A die casting clamp slides on two hardened ways, and six keepers stop it from lifting or drifting sideways. Please design the keeper. Distances are from the machine's centreline and down from the ways' top.

Each way is 50 mm wide, 20 mm thick and centred at 115 mm. The 15 mm plate that carries it is centred below. The clamp's foot rests on the way and reaches out to 170 mm; at 156 mm it has two M10 threads, 16 mm deep and 44 mm apart along the way.

The pull that seats the clamp on its nozzle acts off-centre and lifts each front keeper with at most 0.4 kN.

One keeper also works an inductive switch, 12 mm across, which looks up from 34 mm below at 135.5 mm. With the clamp seated on the cold nozzle, the switch is 23 mm from the keeper's middle; the hot nozzle seats the clamp 5 mm further back, which makes it 28 mm. The switch must see the keeper in both places. After 20 mm of retreat from the cold seat it is at 43 mm and must not. 600 a year.

The keeper hangs from the foot beside the way and hooks under it. I mill it from C45 flat bar as an L, then tumble and blacken it. Steel is also what the inductive switch needs.

Its side stands 0.1 mm off the way and its toe 0.1 mm below, so it touches only when the clamp tries to move off. The toe reaches 11.9 mm under the way and stays 5.6 mm clear of the plate that carries it. It is 11.9 mm thick: 400 N × 12 mm / (72 × 11.9² / 6) = 3 MPa.

The length of 72 mm comes from the switch. The edge lies 13 mm beyond its middle when the clamp is seated cold, 8 mm when it is seated hot, and 7 mm short of it after the retreat. The underside is 32 mm down, which leaves the switch a 2 mm gap.

Two 11 mm holes take M10 x 35 screws from below. Their heads sink into 10 mm deep seats, and 13 mm of thread hold in the foot.

The model, in FreeCAD:

```python
"""Keeper. y = 0 is the line of its screws, 156 mm from the machine's centreline, which lies toward -y; z = 0 is the ways' top."""

import FreeCAD as App
import Part
from FreeCAD import Vector

CLEAR = {4: 4.5, 5: 5.5, 6: 6.6, 8: 9, 10: 11, 12: 13.5, 16: 17.5}  # ISO 273
WAY_Y = 115
WAY_W = 50
WAY_T = 20
KEEPER_Y, KEEPER_PITCH, KEEPER_SEAT = 156, 44, 22


def make_keeper():
    lip = WAY_Y + WAY_W / 2 + 0.1 - KEEPER_Y
    corners = [(14, 0), (lip, 0), (lip, -WAY_T - 0.1), (lip - 12, -WAY_T - 0.1), (lip - 12, -32), (14, -32)]
    outline = Part.makePolygon([Vector(-36, y, z) for y, z in [*corners, corners[0]]])
    part = Part.Face(outline).extrude(Vector(72, 0, 0))
    for x in (-KEEPER_PITCH / 2, KEEPER_PITCH / 2):
        part = part.cut(Part.makeCylinder(CLEAR[10] / 2, 32, Vector(x, 0, -32)))
        part = part.cut(Part.makeCylinder(18 / 2, 32 - KEEPER_SEAT, Vector(x, 0, -32)))
    return part


result = make_keeper()
Part.show(result)
```
